Each time a circuit breaker opens, an oil damper of 34 mm diameter stops its shaft by taking up to 30 J in 5 mm, and pushes down on a 3 mm steel floor that is hollow underneath. A pair of identical stiffeners, one on each side of the damper, has to carry that blow to the floor's upturned front lip, 23 mm high above the floor, and to a cross wall 218 mm behind it; the damper's axis is 176 mm behind the lip. Openings on both sides leave a strip of floor 65 mm wide there, with a 9 mm hole for the damper's bolt in it. The bend between floor and lip has an inside radius of 3 mm, the breaker makes 10,000 operations, and 2,400 stiffeners are needed a year.

The damper's mean force is 30 J / 0.005 m = 6 kN. Over the 218 mm span that bends the floor with 6,000 × 176 × 42 / 218 = 203,000 N mm, far too much for a 3 mm sheet, so two upright ribs take it.

Each rib is a strip of 4 mm S235, 218 mm long and 23 mm high, as high as the lip that it ends on. Two ribs alone would reach 203,000 / (2 × 353 mm³) = 288 MPa, above the steel's 235. They are therefore welded to the floor, which works as their lower flange: with 28 mm of floor each, which is what the openings and the bolt's hole leave, the pair has about 1,300 mm³, and the stress drops to some 156 MPa. The damper's peak force is still to be measured.

The strip is laser cut, and one lower corner is rounded to 3 mm, so that it fits into the floor's bend. It is powder coated with the frame.

CAD program (build123d, mm):

```python
"""Damper rib. The lip's rear face is y = -25, the floor's top is z = 53, and x = 0 is the middle of the rib's thickness."""

import math
from build123d import *

TRAY_Z1 = 50
FRAME_T = 3
FLOOR_Z, FLOOR_LIP_Z = TRAY_Z1 + FRAME_T, 76
SHEET_T = 2
COVER_Y = -30
LEVER_PIVOT = (211, 86)
RIB_Y = (LEVER_PIVOT[0] - 15, LEVER_PIVOT[0] + 35)
DAMPER_RIB_T = 4
SIDE = Plane.YZ


def outline(*corners):
    """A face from corners (u, v), or (u, v, radius) where they are rounded."""
    if sum(a[0] * b[1] - b[0] * a[1] for a, b in zip(corners, corners[1:] + corners[:1])) < 0:
        corners = corners[::-1]
    ends = []
    for before, corner, after in zip(corners[-1:] + corners[:-1], corners, corners[1:] + corners[:1]):
        tip, radius = Vector(corner[:2]), corner[2] if len(corner) > 2 else 0
        back, on = (Vector(before[:2]) - tip).normalized(), (Vector(after[:2]) - tip).normalized()
        half = math.radians(back.get_angle(on)) / 2
        middle = tip + (back + on).normalized() * (radius / math.sin(half) - radius) if radius else None
        ends.append((tip + back * (radius / math.tan(half)), middle, tip + on * (radius / math.tan(half))))
    edges = []
    for (start, middle, end), following in zip(ends, ends[1:] + ends[:1]):
        if middle is not None:
            edges.append(Edge.make_three_point_arc(start, middle, end))
        if (following[0] - end).length > 1e-6:
            edges.append(Edge.make_line(end, following[0]))
    return Face(Wire(edges))


front = COVER_Y + SHEET_T + FRAME_T
with BuildPart() as rib:
    extrude(SIDE * outline((front, FLOOR_Z, FRAME_T), (RIB_Y[0] - FRAME_T, FLOOR_Z), (RIB_Y[0] - FRAME_T, FLOOR_LIP_Z), (front, FLOOR_LIP_Z)), amount=DAMPER_RIB_T / 2, both=True)

result = rib.part
```
